- Job: closes the cabin of a survey drone over its camera and autopilot, and comes off at every rigging.
- Datum: front end of the opening, on the centreline. The opening is 260 mm long.
- It rests on the cabin sides' top edges. These rise aft at 11.5° to a corner at 43 mm, run level to a corner at 160 mm, then fall at 10°. The corners are rounded at 300 and 700 mm.
- The wing roots stand 152.2 mm apart on either side.
- M3 nuts wait in a beam 246 mm aft, 61 mm each side of centre. A separate tongue holds the front end down, and separate ribs stiffen the panel.
- Suction at 30 m/s: about 22 N in all.
- Outdoors, sun and dew; 200 a year.

The panel has to follow a shallow crest and weigh little. I cut it by laser from 1.5 mm plywood and roll it to the line of the sides. At the tighter 300 mm radius the surface strain is 0.75 / 300, or 0.25%, which thin plywood takes.

Width is 151.8 mm, which leaves 0.2 mm to each wing root. Length is 259 mm along the fuselage, so each end stands 0.5 mm back from its joint and the panel lifts out without rubbing.

With the front held by the tongue, two screws at the rear are enough for 22 N. Their 3.4 mm holes are square to the 10° slope, so the heads sit flat. Paint seals the wood against dew.

The model, in build123d:

```python
"""Centre hatch. x runs forward and z up; the front end of the opening, on the sides' top edges, lies at x = -45, z = 447.25."""

import math
from collections import namedtuple
from build123d import *

def tan(angle):
    return math.tan(math.radians(angle))


SIDES = (1, -1)  # left, right
HATCH_T = 1.5
FILM = 0.1
HALF = 76
NOSE_X = 245
SEAM_X = -685
CREST, CREST_FRONT, CREST_REAR, BACK_X = 456, -88, -205, -305
FRONT_SLOPE, CREST_SLOPE, BACK_SLOPE = 11.5, 10, 4.75
BACK_Z = CREST - (CREST_REAR - BACK_X) * tan(CREST_SLOPE)
CROWN = [(BACK_X, BACK_Z), (CREST_REAR, CREST, 700), (CREST_FRONT, CREST, 300), (NOSE_X, CREST - (NOSE_X - CREST_FRONT) * tan(FRONT_SLOPE))]
HATCH_JOINTS, HATCH_GAP = (194, -45, BACK_X, SEAM_X), 0.5
HATCH_SCREWS = ((-26, 54), (-291, 61), (-670, 44))
HATCH_SLOPES = (-FRONT_SLOPE, CREST_SLOPE, BACK_SLOPE)
Leg = namedtuple("Leg", "start end centre radius turn")


def legs(corners):
    """The flats and bends of a path through corners (u, v, radius)."""
    out, here = [], tuple(corners[0][:2])
    for before, corner, after in zip(corners, corners[1:], corners[2:]):
        p, radius = Vector(*corner[:2]), corner[2]
        a, b = (p - Vector(*before[:2])).normalized(), (Vector(*after[:2]) - p).normalized()
        turn = math.degrees(math.atan2(a.cross(b).Z, a.dot(b)))
        start, end = p - a * radius * tan(abs(turn) / 2), p + b * radius * tan(abs(turn) / 2)
        centre = start + Vector(-a.Y, a.X) * math.copysign(radius, turn)
        out += [Leg(here, (start.X, start.Y), None, 0, 0), Leg((start.X, start.Y), (end.X, end.Y), (centre.X, centre.Y), radius, turn)]
        here = (end.X, end.Y)
    return out + [Leg(here, tuple(corners[-1][:2]), None, 0, 0)]


def beside(corners, d=0):
    """The edges of that path, d to its left."""
    out = []
    for leg in legs(corners):
        a, b = Vector(*leg.start), Vector(*leg.end)
        if leg.centre:
            centre, r = Vector(*leg.centre), leg.radius - d * math.copysign(1, leg.turn)
            out.append(Edge.make_three_point_arc(*(centre + (p - centre).normalized() * r for p in (a, (a + b) / 2, b))))
        else:
            left = Vector(0, 0, 1).cross((b - a).normalized()) * d
            out.append(Edge.make_line(a + left, b + left))
    return out


def strip(corners, t):
    """The section of a bent sheet that lies to the left of the path."""
    a, b = beside(corners), beside(corners, t)
    return Face(Wire([*a, Edge.make_line(a[-1] @ 1, b[-1] @ 1), *b, Edge.make_line(b[0] @ 0, a[0] @ 0)]))


def height(corners, u):
    """Where the path passes u."""
    leg = next(g for g in legs(corners) if min(g.start[0], g.end[0]) - 1e-6 <= u <= max(g.start[0], g.end[0]) + 1e-6)
    if leg.centre:
        return leg.centre[1] + math.copysign(math.sqrt(leg.radius ** 2 - (u - leg.centre[0]) ** 2), leg.start[1] - leg.centre[1])
    return leg.start[1] + (leg.end[1] - leg.start[1]) * (u - leg.start[0]) / (leg.end[0] - leg.start[0])


def stretch(corners, start, end):
    """The part of a path between two places on its flats."""
    return [(start, height(corners, start)), *(c for c in corners[1:-1] if min(start, end) < c[0] < max(start, end)), (end, height(corners, end))]


def crown(x):
    """Top edge of the fuselage sides."""
    return height(CROWN, x) if x >= BACK_X else BACK_Z - (BACK_X - x) * tan(BACK_SLOPE)


def bore(start, way, d, depth, mode=Mode.SUBTRACT):
    """A cylinder from start along way."""
    add(Solid.make_cylinder(d / 2, depth, Plane(start, z_dir=way)), mode=mode)


def along_z(place):
    return Plane(place).z_dir


def sloped(x, z, angle):
    return Pos(x, 0, z) * Rot(0, -angle, 0)


def hatch_screw(k, side=0):
    x, y = HATCH_SCREWS[k]
    return sloped(x, crown(x), HATCH_SLOPES[k]) * Pos(0, side * y, 0)


CENTRE_HATCH = stretch(CROWN, HATCH_JOINTS[2] + HATCH_GAP, HATCH_JOINTS[1] - HATCH_GAP)

with BuildPart() as part:
    extrude(Plane.XZ * strip(CENTRE_HATCH, HATCH_T), HALF - FILM, both=True)
    for s in SIDES:
        bore((hatch_screw(1, s) * Pos(0, 0, -1)).position, along_z(hatch_screw(1)), 3.4, 4)

result = part.part
```
